Between the rotating barrel and the rear cover of an axial piston pump, a fixed plate must connect each cylinder to the inlet for half a turn and to the outlet for the other half, changing its pressure gradually at the dead centres. The barrel, of ductile iron and 94 mm across, has nine ports 7 mm wide and 26 degrees long at 33.5 mm radius; it turns clockwise, looking from the barrel toward the cover, at up to 1,750 r/min and is pressed on by a 480 N spring and by oil. On the cover a 27 mm bearing cup stands 4 mm proud on the axis, a 4 mm pin stands 3 mm proud on the dead-centre line, 21 mm from the axis, and two galleries of about 140 degrees open at the ports' radius; the outlet reaches 210 bar, and 1,500 plates are needed a year.

The iron barrel slides here at 6.1 m/s on the port circle, so the plate is aluminium bronze, which runs well against iron. It is turned to the barrel's 94 mm, its slots are milled and its faces lapped.

Two slots 7 mm wide and 140 degrees long match the barrel's ports and the galleries. They leave 40 degrees of land at each dead centre, more than the 26 degrees of a port, which would cut a cylinder off. A V notch therefore runs from each dead centre to the following slot, deepening to 2 mm. A port reaches the notch's tip 13 degrees before dead centre and leaves the previous slot 7 degrees before it, so no oil is trapped and the pressure changes gently.

The 27.1 mm bore centres the plate on the bearing cup. The pin's hole is blind, 3.5 mm deep in 5 mm of thickness, so the plate cannot be fitted with its notches facing the cover.

CAD program (CadQuery, mm):

```python
"""Valve plate. z = 0 is the face that the barrel slides on; the cover lies at z = -5."""

import math
import cadquery as cq

NEEDLE_OD = 27
PITCH_R = 33.5
VALVE_D, VALVE_T, PORT_ARC, NOTCH_DEPTH = 94, 5, 128, 2
VALVE_PIN_R = 21
VALVE_PIN_HOLE = (4.2, 3.5)
KIDNEY_W = 7


def polar(radius, angle):
    return radius * math.cos(math.radians(angle)), radius * math.sin(math.radians(angle))


def arc_slot(span, width):
    inner, outer = PITCH_R - width / 2, PITCH_R + width / 2
    return (
        cq.Workplane("XY")
        .moveTo(*polar(outer, -span / 2))
        .threePointArc(polar(outer, 0), polar(outer, span / 2))
        .tangentArcPoint(polar(inner, span / 2), relative=False)
        .threePointArc(polar(inner, 0), polar(inner, -span / 2))
        .tangentArcPoint(polar(outer, -span / 2), relative=False)
        .close()
    )


def pyramid(tip, a, b, c):
    """A solid with four triangular faces."""
    triangles = [(a, b, c), (tip, a, b), (tip, b, c), (tip, c, a)]
    faces = [cq.Face.makeFromWires(cq.Wire.makePolygon(t, close=True)) for t in triangles]
    return cq.Workplane(obj=cq.Solid.makeSolid(cq.Shell.makeShell(faces)))


NOTCH_TIP, NOTCH_END = (0, PITCH_R), polar(PITCH_R, PORT_ARC / 2)
NOTCH_END_DEPTH = NOTCH_DEPTH * math.dist(NOTCH_TIP, NOTCH_END) / (math.dist(NOTCH_TIP, NOTCH_END) - KIDNEY_W / 2)
VALVE_BORE = NEEDLE_OD + 0.1

tip, end = cq.Vector(*NOTCH_TIP, 0), cq.Vector(*NOTCH_END, 0)
down = cq.Vector(0, 0, -NOTCH_END_DEPTH)
side = (end - tip).normalized().cross(down)
notch = pyramid(tip, end + down, end + side, end - side)

kidney = arc_slot(PORT_ARC, KIDNEY_W).extrude(-VALVE_T)

plate = cq.Workplane("XY").circle(VALVE_D / 2).circle(VALVE_BORE / 2).extrude(-VALVE_T)

# blind, so that the plate can't lie face down
pin_d, pin_depth = VALVE_PIN_HOLE
plate = plate.cut(
    cq.Workplane("XY", origin=(0, VALVE_PIN_R, -VALVE_T)).circle(pin_d / 2).extrude(pin_depth)
)

for middle in (0, 180):
    plate = plate.cut(notch.rotate((0, 0, 0), (0, 0, 1), middle))
    plate = plate.cut(kidney.rotate((0, 0, 0), (0, 0, 1), middle))

result = plate
```
